Background: air bellows on the back of a rehabilitation glove are held down by rigid bands, one every 14 mm. A carrier between bands and cloth keeps them in line. Design its repeating length, which continues at both ends into the next lengths.

Datum: cloth surface z = 0, band centre y = 0.

- Length from y = -7 to +7 mm.
- The band is 7 mm long and its legs end at z = 1.2 mm. Lips on the legs measure 13.8 mm across, with their tops at z = 2.6 mm; above them the legs are 12.4 mm across up to z = 5 mm, where they widen. Before and behind the band the bellows, 17 mm across, hangs down to z = 3.5 mm.
- The bellows lifts each band with up to 7 N.
- Between bands the carrier bends up to 37.5° and lengthens by about 4 mm, many times a day.
- The underside is fixed to stretch cloth under the bands only; between them carrier and cloth are free to stretch.
- Digits lie at least 23 mm apart.
- Bands go on from above, by hand.
- 1,050,000 lengths a year.

One piece has to grip firmly at the band and give freely between bands. TPU does both if the shape changes, so a digit's whole carrier is one injection moulding and this is its repeating length.

The seat is 18 mm wide and 9 mm long, on a 1.2 mm floor. Two cheeks 4.6 mm high carry claws that overhang the band's lips by 0.65 mm a side, so the band snaps in from above. The pocket is 7.2 mm long, which traps the band lengthwise. Windows through the floor let the mould form the claws' undersides without slides.

Between seats, a 3 mm bridge leads to a flat ring with 1 mm bars across the full width. A solid strip would have to stretch; the ring's bars bow apart instead, and they also twist as the hinge.

The part in CadQuery (millimetres):

```python
"""Strip link."""

import cadquery as cq

PITCH, BAND_L = 14, 7
GLUE = 0.1  # play a side between a band and its seat
STRIP_W, STRIP_T, SEAT_L, CHEEK_H, CHEEK_X = 18, 1.2, 9, 4.6, 6.25
TIE_BAR, BRIDGE_W = 1, 3
LIP_X, LIP_Z, CLAW_L, CLAW_WINDOW = 6.9, 2.6, 5, 1.2
DRAFT = 1

CLAW_X = LIP_X + GLUE


def claw_windows():
    """Through the seat's floor, up to each claw's underside."""
    return (
        cq.Workplane("XY")
        .pushPoints([(side * (CLAW_X - CLAW_WINDOW / 2), 0) for side in (-1, 1)])
        .rect(CLAW_WINDOW, CLAW_L)
        .extrude(LIP_Z + 0.15)
    )


def strip_seat():
    """Two cheeks with a claw each, on a floor that is fixed to the cloth across its middle."""
    outline = cq.Sketch().rect(STRIP_W, SEAT_L).vertices().fillet(1)
    floor = cq.Workplane("XY").workplane(offset=STRIP_T)
    claw = (
        cq.Workplane("XZ")
        .polyline([(CLAW_X, LIP_Z), (CHEEK_X, LIP_Z), (CHEEK_X, CHEEK_H - 0.8), (CLAW_X, CHEEK_H)])
        .close()
        .extrude(CLAW_L / 2, both=True)
    )
    return (
        cq.Workplane("XY")
        .placeSketch(outline)
        .extrude(CHEEK_H, taper=DRAFT)
        .faces(">Z")
        .edges()
        .fillet(0.6)
        .cut(floor.rect(2 * CHEEK_X, SEAT_L).extrude(CHEEK_H))
        .cut(floor.rect(2 * CLAW_X, BAND_L + 2 * GLUE).extrude(CHEEK_H))
        .union(claw)
        .union(claw.mirror("YZ"))
        .cut(claw_windows())
    )


def strip_ties():
    """The ties between the seats are flat rings that bend with the finger,
    and open to let the strip lengthen over a knuckle. Each is cut through its middle."""
    middles = [(0, -PITCH / 2), (0, PITCH / 2)]
    return (
        cq.Workplane("XY")
        .pushPoints(middles)
        .rect(BRIDGE_W, PITCH - SEAT_L + 0.2)
        .extrude(STRIP_T)
        .union(cq.Workplane("XY").pushPoints(middles).slot2D(STRIP_W, 3 * TIE_BAR).extrude(STRIP_T))
        .cut(cq.Workplane("XY").pushPoints(middles).slot2D(STRIP_W - 2 * TIE_BAR, TIE_BAR).extrude(STRIP_T))
        .intersect(cq.Workplane("XY").box(2 * STRIP_W, PITCH, 4 * STRIP_T))
    )


result = strip_seat().union(strip_ties())
```
